Safe isolation between a 400 V winding and a 24 V winding wound over it depends on this layer.

Requirements:
- It lies on the inner winding, whose outline has flat sides at x = ±38.9 mm, corners of 19.4 mm radius and crowns of 79.4 mm radius that peak at y = ±58.4 mm.
- The former's flanges are 68.5 mm apart. Both windings stop 4 mm short of each flange.
- 4 kV for one minute between the windings, and at least 8 mm of creepage round the ends.
- It carries the pressure of a heavy copper strip wound over it, and is later varnished.
- It may build up to 1.5 mm in the core's windows.
- Continuous duty in cabinet air of 40 °C.

A moulded sleeve could not follow the bulging outline of a wound coil. Film can, so the barrier is insulating film wound in place, in several layers, so that a flaw in one is covered by the next.

The build is 1 mm all round. The test then puts 4 kV/mm across it, and a third of the permitted space stays free for copper.

It runs the full 68.5 mm, from flange to flange. If it ended level with the copper, the two windings would face each other across its bare edge. At full height, a surface path has to climb 4 mm to the flange, cross the 1 mm edge and come back 4 mm, which makes 9 mm.

The thickness is even, so the strip above lies on the same smooth curve as the winding below.

The part in CadQuery (millimetres):

```python
"""Barrier."""

from math import sqrt
import cadquery as cq

BOBBIN_H = 74.5
FLANGE_T = 3
COIL_X, COIL_Y, COIL_R, CROWN_R = 49.5, 69, 30, 90
WRAP_T = 1.2
SECONDARY_T = 8.4
BARRIER_T = 1
COIL_H = BOBBIN_H - 2 * FLANGE_T
UNDER_SECONDARY = WRAP_T + SECONDARY_T
UNDER_BARRIER = UNDER_SECONDARY + BARRIER_T


def coil_plan(depth):
    """The coil's outline at a depth under its surface: straight in the windows, crowned outside them."""
    corner_x, crown_y = COIL_X - COIL_R, COIL_Y - CROWN_R
    corner_y = crown_y + sqrt((CROWN_R - COIL_R) ** 2 - corner_x ** 2)
    k = (CROWN_R - depth) / (CROWN_R - COIL_R)
    side, blend = COIL_X - depth, (k * corner_x, crown_y + k * (corner_y - crown_y))
    return (
        cq.Workplane("XY")
        .moveTo(side, -corner_y)
        .lineTo(side, corner_y)
        .tangentArcPoint(blend, relative=False)
        .tangentArcPoint((-blend[0], blend[1]), relative=False)
        .tangentArcPoint((-side, corner_y), relative=False)
        .lineTo(-side, -corner_y)
        .tangentArcPoint((-blend[0], -blend[1]), relative=False)
        .tangentArcPoint((blend[0], -blend[1]), relative=False)
        .tangentArcPoint((side, -corner_y), relative=False)
        .close()
    )


outside = coil_plan(UNDER_SECONDARY)
inside = coil_plan(UNDER_BARRIER)
height = COIL_H

result = outside.extrude(height).cut(inside.extrude(height))
```
